- What it does: supports a thin plastic top cover over a metal roof plate in a delivery robot, and holds the cover down.
- Datum: the roof plate's top face.
- The cover's underside is flat and 66.3 mm above the datum. It is 2.7 mm ABS, visible from outside, so nothing may pass through it or mark it.
- The roof plate is 3 mm thick with a 4.5 mm hole. An M4 x 10 screw comes up through it, and is undone now and then for service.
- Load: a person leans on the cover, 300 N on one post at worst; the screw pulls with up to 300 N.
- Indoors, dry, up to about 40 °C.
- 800 a year, four in each robot.

The cover must not be drilled, so the post can only be glued to it, and it should be the same plastic: ABS. Glue wants area. A flange of 64 mm gives roughly 2,000 mm², so the screw's 300 N pulls at only 0.15 MPa and the thin cover is not dented at one spot.

The foot can be small: 12 mm across and 9 mm high, with a 5.6 mm bore for a melted-in M4 insert. The usual M4 insert, 8 mm long, wants a hole of that size; a bore of 4.8 mm would be 0.8 mm too tight. The 5.6 mm still leave 3.2 mm of wall round it. The screw comes off for service, so it should not cut its thread in plastic. Under 300 N the weakest ring, just above the foot, sees about 4 MPa.

Between the two, a hollow cone widens from 12.4 to 40 mm and leads the load from foot to flange without ribs. Its wall and the flange are about 2.5 mm, so they cool alike and sink little.

At 800 a year, turning this from 64 mm bar would waste nearly all of it. The cone frees itself from a simple two-part mould that opens along its axis.

The part in build123d (millimetres):

```python
"""Cover post. A hollow cone whose wide flange is bonded under the top cover, in a jig; its foot takes an M4 insert."""

from build123d import *

TOP_Z = 1072
FORMED_T = 2.7
ROOF_Z = 1000
ROOF_T = 3
COVER_POST, COVER_POST_FOOT, COVER_POST_WALL = (40, 64), (12, 9), 2.5  # COVER_POST: cone and flange across; its foot: across, high


def rounded(corners, radius=0):
    """A sketch through corners (u, v) or (u, v, radius)."""
    with BuildSketch(mode=Mode.PRIVATE) as outline:
        area = sum(a[0] * b[1] - a[1] * b[0] for a, b in zip(corners, corners[1:] + corners[:1]))
        Polygon(*[c[:2] for c in (corners if area > 0 else corners[::-1])], align=None)
        for u, v, *own in corners:
            if r := own[0] if own else radius:
                fillet(outline.vertices().sort_by_distance((u, v, 0))[0], r)
    return outline.sketch


ROOF_TOP = ROOF_Z + ROOF_T

(cone, flange_d), (foot, neck), wall_t, high = COVER_POST, COVER_POST_FOOT, COVER_POST_WALL, TOP_Z - FORMED_T - ROOF_TOP
with BuildPart() as post:
    revolve(Plane.XZ * rounded([(d / 2, z, r) for d, z, r in (
        (5.6, 0, 0), (foot, 0, 0), (foot + 0.4, neck, 0), (cone, high - wall_t, wall_t / 2), (flange_d - 0.1, high - wall_t, 0), (flange_d, high, 0),
        (cone + 1 - 2 * wall_t, high, wall_t), (foot + 0.4 - 2 * wall_t, neck, 1), (5.6, neck, 0))]), Axis.Z)

result = post.part
```
